- Holds the battery of a prosthetic forearm, and carries the charging board on its outside.
- Battery: soft lithium pack 42 × 30 × 16 mm, 44 g, leads from one end. It must not rattle or be pierced, and must come out for replacement.
- Datum: the cross-wall that it bolts to, and the line square to that wall midway between its two M3 threads. The wall is 14 mm high, and the threads lie 20.4 mm to each side of the line.
- Board: 38 × 29 × 1 mm, parallel to the pack's flat side, with M2 × 4 screws 22 and 18 mm from the wall, 11.5 mm to either side of the line. Its underside needs air.
- Room: a round cavity about 51 mm across at the wall. The limb socket begins 50 mm from the wall, and the leads turn in front of it.
- A 1 m drop, −10 to 40 °C, some sweat.
- 300 a year.

A soft pack needs an even hold, so this is a box with one open end, where the cross-wall holds the pack in. The inside is 30.8 × 18 × 42.4 mm. The 2 mm spare in height takes a 3 mm foam pad, squeezed by a third, which stops rattle and allows for swelling.

PA12 powder printing makes box, ears and posts in one piece without a tool, and it is used as it comes because nobody sees it. Walls are 1.6 mm. The two ears are 3 mm thick and span 48.3 mm, inside the 51 mm cavity.

A 10 mm hole in the closed end passes the leads. The pack must not be pushed out through it: the hole is too small for a finger, and a tool would press on the soft pack beside its leads and could pierce it. Instead, a pull tape draws it out at the open end, once the box is off the cross-wall. The tape is polyester, 0.06 mm thick and 15 mm wide, and is stuck along the pack's flat side away from the foam before the pack goes in. Its last 24 mm are doubled, glue to glue, into a 12 mm tail that folds over the pack's end. The tail takes 0.12 mm of the 0.4 mm spare in length, and the foam is still squeezed by about a third. Each new pack needs its own tape. The box is 44 mm long, which leaves 6 mm for the leads to turn.

Two 6 mm posts hold the board 3 mm off the box. Their insert holes are blind, 3.6 mm deep, and stop 1 mm short of the inside. The M2 × 4 screws go 3 mm in, so neither insert nor screw reaches the cells. Longer screws must not be used: one of 6 mm would go 5 mm in and break through to the inside.

CAD program (CadQuery, mm):

```python
"""Battery cradle. A box, open towards the wrist, that the cross-wall (BULKHEAD) closes; z runs from that wall towards the elbow, and the board lies on the -Y side.
BULKHEAD and POWER_BOARD_X are places along the forearm, counted towards the wrist."""

import cadquery as cq

BATTERY = (42, 30, 16)
BULKHEAD = (-84, -80)
CRADLE_WALL, CRADLE_PLAY, CRADLE_SCREWS = 1.6, 0.4, 20.4
FOAM_GAP = 2
POWER_BOARD_X = -104
POWER_BOARD_POSTS = 3
POWER_BOARD_HOLES = [(-2, 11.5), (2, -11.5)]


def rounded_box(width, height, length, radius):
    return cq.Workplane("XY").box(width, height, length, centered=(True, True, False)).edges("|Z").fillet(radius)


POWER_BOARD_Z = (BATTERY[2] + FOAM_GAP) / 2 + CRADLE_WALL + POWER_BOARD_POSTS

width, height, length = BATTERY[1] + 2 * CRADLE_PLAY, BATTERY[2] + FOAM_GAP, BATTERY[0] + CRADLE_PLAY

ears = (
    cq.Workplane("XY")
    .slot2D(2 * CRADLE_SCREWS + 7.5, 7.5)
    .pushPoints([(CRADLE_SCREWS, 0), (-CRADLE_SCREWS, 0)])
    .circle(1.7)
    .extrude(3)
)
leads = cq.Workplane("XY").workplane(offset=length).circle(10 / 2).extrude(CRADLE_WALL)

posts = [(y, BULKHEAD[0] - POWER_BOARD_X - x) for x, y in POWER_BOARD_HOLES]
bars = (
    cq.Workplane("XZ")
    .workplane(offset=height / 2 + 0.5)
    .pushPoints(posts)
    .circle(6 / 2)
    .extrude(POWER_BOARD_Z - height / 2 - 0.5)
)
holes = cq.Workplane("XZ").workplane(offset=POWER_BOARD_Z).pushPoints(posts).circle(3 / 2).extrude(-3.6)

cradle = (
    rounded_box(width + 2 * CRADLE_WALL, height + 2 * CRADLE_WALL, length + CRADLE_WALL, 2.6)
    .union(ears)
    .cut(rounded_box(width, height, length, 1))
    .cut(leads)  # for the pack's leads only; a pull tape draws the pack out at the open end
    .union(bars)
    .cut(holes)
)

result = cradle
```
